Two leaf chains lift the fork carriage of a 1,500 kg stacker. We need the piece that carries their ends on the carriage.

Take the lift cylinder's axis as datum, with y toward the forks. The chains end in M12 anchor bolts at x ±32, y 50, and pull straight up with 7.8 kN each. Behind is the carriage's upright plate, its front face at y 95. At either side stand the fork spines, with inner faces at x ±110, running from y 34 to 95. All of these are structural steel.

On its way up, the carriage passes a collar of 38 mm radius round the cylinder; play and weld tolerance can bring it 3.5 mm closer. In the lowest position a cross tube stands in front, its rear face at y 30. One per truck, 300 a year, in dry halls.

Both chains pull on a short shelf between plate and spines, so I use a 20 mm S355 plate, laser cut and welded on three sides. It is 220 mm long and 61 mm deep, and its front edge stays 4 mm behind the cross tube.

An arc of 43 mm radius is cut from that edge. It passes the collar with 5 mm, more than the 3.5 mm of tolerance, and leaves over 9 mm of steel beside each 13.5 mm bolt hole.

For strength I ignore the rear weld and let only the ends carry: 7.8 kN x 78 mm = 0.61 kNm. Through a bolt hole 47.5 x 20 mm is left, or 3,170 mm³, which gives 192 MPa against the 345 yield of S355 at this thickness. The weld to the carriage plate lowers that.

CAD program (OpenSCAD, mm):

```openscad
// Anchor bar.

$fn = 96;

LEG_X = 190;
FRAME_T = 10;
HEEL = 400;
FORK_W = 180;
FORK_T = 5;
CARRIAGE_Y = HEEL - FRAME_T;
SPINE_Y = 329;
SPINE_X = FORK_W / 2 - 2 * FORK_T;
ANCHOR_T = 20;
RAM_Y = 295;
SHEAVE_R = 50;
CHAIN_X = 32;
CLEAR_12 = 13.5;

half = LEG_X - SPINE_X;

module pair(x, y) {
    for (sx = [-x, x])
        translate([sx, y]) children();
}

// A rectangle between given edges.
module patch(x0, x1, y0, y1) {
    translate([x0, y0]) square([x1 - x0, y1 - y0]);
}

linear_extrude(height = ANCHOR_T)
    difference() {
        patch(-half, half, SPINE_Y - RAM_Y, CARRIAGE_Y - RAM_Y);
        circle(d = 86, $fn = 192);
        pair(CHAIN_X, SHEAVE_R) circle(d = CLEAR_12);
    }
```
